A crossbar carrying the outer door of a glove box's antechamber swings through 110° on this post, which is welded into a 12 mm hole through a 20 mm thick bracket. With the bracket's front face as datum, the bar lies from 29.3 to 59.3 mm out, runs on two bronze bushes of 14 mm bore and needs 1 mm of play along the post to find its catch; an M10 dome nut over a 2 mm washer with a 10.5 mm hole keeps it on. Tightening the door pulls the bar outward with 0.9 kN here, though the shape must also serve the inner door at 2.7 kN, a gas spring pushes sideways with 250 N at 34 mm out, ethanol is used for wiping, and the outer door takes 200 posts a year.

The nut must be tight, yet the bar has to turn and slide a little. So the nut clamps its washer on a shoulder of the post and never on the bar. The journal below that shoulder is 31 mm long for a 30 mm bar, which gives the 1 mm of play. At 13.95 mm it has 0.05 in the bushes.

The post is turned from 304 bar in one piece. An 11.97 mm spigot, 20 mm long, fills the bracket's hole and holds the post square for welding. The gas spring alone bends it with 250 x 34.3 / 168 = 51 MPa. Above it a 20 mm shank stops on the bracket and ends 1 mm short of the bar.

Past the journal, a 10 mm land 1.8 long centres the washer. Then comes a 7.7 mm relief, where the thread can run out, and 8 mm of M10. The relief is the thinnest place: the inner door's pull gives 2700 / 46.6 = 58 MPa there.

The part in OpenSCAD (millimetres):

```openscad
// Pivot post.

$fn = 96;

BAR = 30;
BAR_Z = 29.3;
BAR_FLOAT = 1;
POST_D = 20;
POST_SPIGOT = 12;
POST_PLAY = 0.03;
BUSH_BORE = 14;
// diameter, length
JOURNAL = [BUSH_BORE - 0.05, BAR + BAR_FLOAT];
POST_LAND = [10, 1.8];  // centres the washer
POST_RELIEF = [7.7, 3];
POST_THREAD = [10, 8];
BLOCK_T = 20;
CHAMFER = 1;

// Height of the first n steps together.
function height(steps, n) = n == 0 ? 0 : height(steps, n - 1) + steps[n - 1][1];

// Round steps (diameter, length), one on the other, with a chamfer at the top.
module stack(steps, z = 0, chamfer = 0) {
    n = len(steps);
    top = z + height(steps, n);
    r_top = steps[n - 1][0] / 2;

    rotate_extrude()
        polygon(concat(
            [[0, z]],
            [for (i = [0 : n - 1], end = [0, 1])
                [steps[i][0] / 2,
                 z + height(steps, i + end) - (i == n - 1 && end == 1 ? chamfer : 0)]],
            [[r_top - chamfer, top], [0, top]]
        ));
}

stack([
    [POST_SPIGOT - POST_PLAY, BLOCK_T],
    [POST_D, BAR_Z + BAR - JOURNAL[1]],
    JOURNAL,
    POST_LAND,
    POST_RELIEF,
    POST_THREAD
], -BLOCK_T, CHAMFER);
```
